A robot's radio head stands on four of these, above its column. People press buttons on the head and lean on it.

- Below: a 5 mm steel plate. Above: a 3 mm aluminium plate, its underside 163 mm over the steel. Both have 9 mm holes in line, at x = ±95 and y = ±35 mm.
- A 3 mm ABS floor lies on the steel plate, and another lies under the aluminium one. Both have 14.5 mm holes at these places. ABS creeps, so no clamping force may pass through it, yet the floors must be kept down and up against their plates.
- The head weighs about 7 kg. A person may push it sideways with 200 N, up to 250 mm above the steel plate.
- The head must come off for service from above.
- Yearly need: 480.

The screws must clamp metal only. Each pillar therefore ends in a 14 mm spigot, 3.2 mm long, that passes the plastic floor and meets the plate. The 20 mm body forms a shoulder that holds the floor in place. A spigot only as long as the floor is nominally thick would fail to keep the clamping force off any floor over 3 mm; ABS sheet varies by some 5%, and may be 0.15 mm thicker. Turned to 3.2 mm, +0.1/0, both spigots clear such a floor by at least 0.05 mm, and leave even a thin one of 2.85 mm no more than 0.45 mm of play. Shoulder to shoulder is 156.6 mm; overall it is 163.

I turn it from 6061-T6 bar and tap M8, 20 mm deep, at both ends. The two ends are alike, so it can't be fitted upside down.

With a quarter of the push each, taken as a free-standing post, the bending moment is 50 N × 250 mm = 12.5 N m. The weakest section is the spigot round its thread, 14 mm outside and 8 mm inside, with 241 mm³. That gives 52 MPa, far below the alloy's yield. Aluminium needs no coating here and keeps mass off the top of the robot.

The model, in OpenSCAD:

```openscad
// Head pillar. Alike at both ends, and tapped M8.

$fn = 96;

LEAD_IN = 0.5;
COLLAR_Z = 1410;
HEAD_Z = 1570;
HEAD_T = 3;
HEAD_PILLAR_D = 20;
SPIGOT = 14;
SPIGOT_L = 3.2;  // +0.1/0: longer than the thickest ABS floor, 3.15, so that the screws clamp metal only

HEAD_PILLAR_L = HEAD_Z + HEAD_T - COLLAR_Z;

// (diameter, z) of the lower end, from the bottom of the bore to the outside
half = [
    [0, 26], [6.8, 26], [6.8, 20], [8, 20], [8, 0],
    [SPIGOT - 2 * LEAD_IN, 0], [SPIGOT, LEAD_IN],
    [SPIGOT, SPIGOT_L],
    [HEAD_PILLAR_D - 2 * LEAD_IN, SPIGOT_L], [HEAD_PILLAR_D, SPIGOT_L + LEAD_IN]
];

// Revolves (diameter, z) about z.
module spin(profile) {
    rotate_extrude()
        polygon([for (p = profile) [p[0] / 2, p[1]]]);
}

spin(concat(
    half,
    [for (k = [len(half) - 1 : -1 : 0]) [half[k][0], HEAD_PILLAR_L - half[k][1]]]
));
```
